A balancing machine's hollow spindle, 60 mm outside and 38 mm inside, must drive both a sliding nose within it and an angle dial round it, and must give one pulse a turn; this part does all three, and 60 are needed a year. It lies in a round-ended slot, 10 x 48 mm, through the spindle's wall: inside, the nose has a keyway 10 mm wide and 118 mm long with its floor 14 mm from the axis, and has to slide 70 mm and no further; outside, the dial covers the front 22 mm of the slot with a 10 mm groove, closed 33 mm from the axis over its rear 11 mm. An inductive pickup with 2 mm range faces the axis from 34 mm out, 7 mm from the slot's rear end, and the torque reaches 386 N m at the motor's peak.

One tall key can reach from the nose through the spindle's wall into the dial, so I make it 18.95 mm high instead of fitting separate keys. Its top lies 33 mm from the axis. That is 1 mm from the pickup, while the bare spindle stays 4 mm away, outside the 2 mm range, so the key alone gives the pulse.

It is milled from C45 flat bar, tumbled and oiled. At the nose's surface the peak torque makes 386 / 0.019 = 20 kN. The key's section of about 456 mm² bears that with 45 N/mm² in shear. Its flank in the nose's keyway is loaded harder: 38 mm long, 4.2 mm high and 16.2 mm from the axis, it takes 386 / 0.0162 = 24 kN on 160 mm², or 150 N/mm². Normalised C45 yields at about 340 N/mm², so the key needs no hardening.

Width and length are each 0.05 mm under the slot's, and the underside clears the keyway's floor by 0.05 mm, so that the nose slides freely. The round ends match those of the keyway and serve as the nose's stops: 118 - 48 = 70 mm. The dial's groove keeps the key from flying out.

CAD program (CadQuery, mm):

```python
"""Drive key."""

import cadquery as cq

RUN = 0.05  # clearance of running and sliding fits, off the shaft
KEYS = {32: (10, 8, 5, 3.3), 38: (10, 8, 5, 3.3), 40: (12, 8, 5, 3.3), 50: (14, 9, 5.5, 3.8), 70: (20, 12, 7.5, 4.9)}  # DIN 6885: width, height, depth in shaft, in hub
NOSE_D = 38
DRIVE_KEY_X = (624, 672)
PICKUP_R = 34

bottom = NOSE_D / 2 - KEYS[NOSE_D][2] + RUN
top = PICKUP_R - 1

# passes the spindle's wall: drives nose and dial, and trips the pickup
key = (
    cq.Workplane("XZ", origin=(0, bottom, 0))
    .slot2D(DRIVE_KEY_X[1] - DRIVE_KEY_X[0] - RUN, KEYS[NOSE_D][0] - RUN, 90)
    .extrude(bottom - top)
)

result = key
```
